An energy chain feeds a lifting beam beside a column and needs a housing to run in. Datum: front edge of the column's outer face; y to the rear, x outwards, heights from the floor.

The column is 100 mm deep, with slots for M8 nuts at y 25 and 75. The chain is 36 mm wide in x and 30 mm thick. Its fixed strand hangs at y 25, from an end bracket with M8 holes at heights 2,080 and 2,110. The other strand moves at y −75. The loop's lowest point is 1,118 mm high.

An arm on the beam holds the moving strand. It sweeps up and down through y −113 to −37, from x 12 outwards, and passes in front of the housing at x 90. Loose cables leave at the bottom. Brake length 2 m; 12 a year.

The sweeping arm comes in from outside, so the housing must be an open channel with its back on the column. It is 2 mm DC01, laser-cut with two folds.

The front wall's inner face is at y −119, which is 6 mm from the arm. The rear wall is at y 100, so both strands and the loose cables lie inside. The walls stand 80 mm out and clear the arm's outer limb by 10 mm.

Untied, the loose cables could stray into the chain's loop, which reaches y 40, or swing out of the open side into the arm. Cable ties hold them against the rear wall, which has five pairs of 6 mm holes for the ties, at x 15 and 65, 350 mm apart from 1,150 to 2,550 mm high.

At 1,560 mm long the channel fits the brake. Set with its lower end at 1,070 mm, it reaches 48 mm below the loop. Three M8 holes, 700 mm apart, meet the rear slot. Two more in line with the front slot let the chain's bracket be screwed through the tray into the column, so the sheet doesn't carry the chain's pull.

The part in CadQuery (millimetres):

```python
"""Cable tray. From the datum, x runs to the rear and y outwards; z = 0 is the tray's middle, 1,850 mm above the floor."""

import cadquery as cq


def grid(xs, ys):
    return [(x, y) for x in xs for y in ys]


def row(count, pitch, middle=0):
    return [middle + (k - (count - 1) / 2) * pitch for k in range(count)]


CLEAR = {3: 3.4, 4: 4.5, 5: 5.5, 6: 6.6, 8: 9, 10: 11, 12: 13.5, 16: 17.5, 20: 21}
SLOT_PITCH = 50
FAR_Y = 6800
DUCT_T = 2
TRAY_Z, TRAY_L, TRAY_LINE, TRAY_SCREWS = 1850, 1560, [(-120, 80), (-120, 1), (100, 1), (100, 80)], row(3, 700)
TRAY_TIE_D, TRAY_TIE_YS, TRAY_TIE_ZS = 6, (15, 65), row(5, 350)  # pairs of holes for cable ties
DRAG_Y = FAR_Y + SLOT_PITCH / 2
DRAG_Z = 2030
DRAG_FIXED_HOLES = grid([0], (50, 80))


def trough(x0, x1, y0, y1, length, radius):
    """A block with its two long edges at y0 rounded."""
    return (
        cq.Workplane("XY", origin=(x0, y0, 0))
        .box(x1 - x0, y1 - y0, length, centered=(False, False, True))
        .edges("|Z and <Y")
        .fillet(radius)
    )


def folded(line, thick, length):
    """Sheet bent into a channel along a line through its middle; the inside radius is one thickness."""
    (x0, top), (_, y0), (x1, _), _ = line
    t = thick / 2
    outside = trough(x0 - t, x1 + t, y0 - t, top, length, 2 * thick)
    inside = trough(x0 + t, x1 - t, y0 + t, top, length, thick)
    return outside.cut(inside)


floor_holes = (
    cq.Workplane("XZ")
    .pushPoints(
        grid([1.5 * SLOT_PITCH], TRAY_SCREWS)
        + [(DRAG_Y - FAR_Y, DRAG_Z + z - TRAY_Z) for _, z in DRAG_FIXED_HOLES]
    )
    .circle(CLEAR[8] / 2)
    .extrude(-DUCT_T)
)

# in the rear wall
tie_holes = (
    cq.Workplane("YZ", origin=(TRAY_LINE[-1][0] - DUCT_T / 2, 0, 0))
    .pushPoints(grid(TRAY_TIE_YS, TRAY_TIE_ZS))
    .circle(TRAY_TIE_D / 2)
    .extrude(DUCT_T)
)

tray = folded(TRAY_LINE, DUCT_T, TRAY_L).cut(floor_holes).cut(tie_holes)

result = tray
```
